The upper outside skin of a saucer-shaped cat toy, which the owner sees and the cat leans on. Datum: ground level and the upright axis.
- Lower shell: outside radius 78 mm at height 39 mm; its lip stands 1.9 mm higher, between radii 75.8 and 76.8 mm, and stops 1.8 mm short of each port.
- Six feather ports, 60° apart from 0°, 29 x 13 mm with round ends, centred at height 39 mm.
- Tinted dome: outside radius 45.3 mm; its flange, 48 mm in radius, lies between heights 60.3 and 61.8 mm and must be held down and centred.
- Inner deck: flat top at 53.5 mm; 2.2 mm thread-forming screws come up through it at radius 61 mm (30, 150, 270°), reaching 4.5 mm above it.
- 50 N from a cat, anywhere; falls of 0.5 m.
- No fasteners visible.
- 100,000 a year.

ABS takes knocks and gives a good white surface straight from the mould. The wall is about 2.2 mm. The seam cuts the ports in half, so their upper halves are open notches and need no slides. Their outer edges are rounded by 0.5 mm.

The shell ends at 39.25 mm, which leaves a fine 0.25 mm line above the lower shell. It therefore doesn't rest on the lower shell but on the dome's flange and on three bosses that stand on the deck. If one boss took the whole 50 N, its end face of about 10.7 mm² would see 4.7 MPa. The same bosses take the hidden screws, in pilot holes 7 mm deep.

A rebate inside the rim receives the lip with 0.15 mm of play, so the two skins stay flush. It stops short of the ports, where it would show.

Round the 91 mm opening, an inner ledge presses on the dome's flange, and a ring centres it with 0.2 mm of play.

The model, in CadQuery:

```python
"""Upper shell."""

import math
import cadquery as cq

RIM_R = 78
SEAM_Z = 39
SHOULDER_Z, CROWN_Z, UPPER_WEIGHT = 63, 64.5, 1.15
DOME_R = 45.3
PORTS, PORT_W, PORT_H, PORT_BLEND = 6, 29, 13, 0.5
WALL = 2.2
DECK = 2
DRAFT = 0.75
LEAD = 0.3
PLAY = 0.2
PILOT_D = 1.8
BOSS_D = 4.8
LIP_T, LIP_H, REVEAL = 1, 2, 0.25
FLANGE_R = 48
FLANGE_Z = 60.3
FLANGE_T = 1.5
DRUM_R = 66.5
ROOF_Z = 51.5
SHELL_SCREW_R = 61
SHELL_SCREW_ANGLE = 30
ROOF_TOP = ROOF_Z + DECK

SHELL_SCREWS = [
    (SHELL_SCREW_R * math.cos(math.radians(a)), SHELL_SCREW_R * math.sin(math.radians(a)), 0)
    for a in (SHELL_SCREW_ANGLE + 120 * k for k in range(3))
]


def slant(height):
    return abs(height) * math.tan(math.radians(DRAFT))


def turned(*points):
    """A solid of revolution about z through (r, z) points."""
    return cq.Workplane("XZ").polyline(points).close().revolve(360, (0, 0, 0), (0, 1, 0))


def boss(d, root, tip):
    """A drafted boss or pin, d across at its tip."""
    return turned((0, root), (d / 2 + slant(tip - root), root), (d / 2, tip), (0, tip))


def pilot(mouth, end):
    """The cored hole for a thread-forming screw, drafted a little."""
    way, r = math.copysign(1, end - mouth), PILOT_D / 2
    return turned((0, mouth), (r + LEAD, mouth), (r, mouth + way * LEAD), (r - 0.75 * slant(end - mouth), end), (0, end))


def ring(inner, outer, root, tip):
    """A drafted round wall, between two radii at its root."""
    lean = slant(tip - root)
    return turned((inner, root), (outer, root), (outer - lean, tip), (inner + lean, tip))


def upper_body(inset=0):
    rim, crown = (RIM_R - inset, SEAM_Z), (DOME_R - 1, CROWN_Z - inset)
    shoulder = (rim[0], SHOULDER_Z - inset)

    def curve(t):
        """A point of the weighted conic from rim to crown."""
        a, b, c = (1 - t) ** 2, 2 * t * (1 - t) * UPPER_WEIGHT, t**2
        return tuple((a * p + b * q + c * r) / (a + b + c) for p, q, r in zip(rim, shoulder, crown))

    return (
        cq.Workplane("XZ")
        .moveTo(*rim)
        .spline(
            [curve(i / 16) for i in range(1, 17)],
            tangents=[(0, 1), (crown[0] - shoulder[0], crown[1] - shoulder[1])],
            includeCurrent=True,
        )
        .lineTo(0, crown[1])
        .lineTo(0, SEAM_Z)
        .close()
        .revolve(360, (0, 0, 0), (0, 1, 0))
    )


def on_port_rim(edge):
    """Whether a port breaks through the shell's outer skin at this edge."""
    ends = (edge.startPoint(), edge.endPoint())
    return (
        all(math.hypot(p.x, p.y) > RIM_R - 1 for p in ends)
        and SEAM_Z + 2 * REVEAL < edge.Center().z < SEAM_Z + PORT_H / 2 + REVEAL
    )


def lip(inner, outer, height, short):
    """The lip at the seam, or its rebate, which stops short of each port."""
    gaps = (
        cq.Workplane("XY", origin=(0, 0, SEAM_Z))
        .polarArray(RIM_R, 0, 360, PORTS)
        .box(20, PORT_W + 2 * short, 2 * height + 2)
    )
    return ring(inner, outer, SEAM_Z, SEAM_Z + height).cut(gaps)


seat_z = FLANGE_Z + FLANGE_T
shell = (
    upper_body()
    .cut(upper_body(WALL))
    # seat and centring ring for the dome's flange
    .union(turned((DOME_R, seat_z), (FLANGE_R + PLAY, seat_z), (FLANGE_R + PLAY + LEAD, FLANGE_Z + PLAY), (FLANGE_R + 1.8, FLANGE_Z + PLAY), (FLANGE_R + 2, seat_z + 1), (DOME_R, seat_z + 1)))
    .cut(turned((0, FLANGE_Z), (DOME_R + PLAY, FLANGE_Z), (DOME_R + PLAY - 0.1, CROWN_Z + 0.3), (0, CROWN_Z + 0.3)))
)

# thin and clear of the rim, for the screws that draw the shell down on the drum's roof
for screw in SHELL_SCREWS:
    shell = shell.union(boss(BOSS_D - 0.4, CROWN_Z, ROOF_TOP).translate(screw).intersect(upper_body(WALL / 2)))

# rebate for the lower shell's lip, and the fine line of the seam
shell = shell.cut(lip(RIM_R - WALL - 0.5, RIM_R - WALL + LIP_T + 0.15, LIP_H, 1.5))
shell = shell.cut(cq.Workplane("XY", origin=(0, 0, SEAM_Z - 1)).circle(RIM_R + 2).extrude(1 + REVEAL))

# the six ways of the feather through the shell
port_way = (
    cq.Workplane("YZ", origin=(DRUM_R - 6, 0, SEAM_Z))
    .slot2D(PORT_W, PORT_H)
    .extrude(RIM_R + 2 - DRUM_R + 6)
)
for k in range(PORTS):
    shell = shell.cut(port_way.rotate((0, 0, 0), (0, 0, 1), 360 / PORTS * k))
shell = shell.edges().filter(on_port_rim).fillet(PORT_BLEND)

for screw in SHELL_SCREWS:
    shell = shell.cut(pilot(ROOF_TOP, ROOF_TOP + 7).translate(screw))

result = shell
```
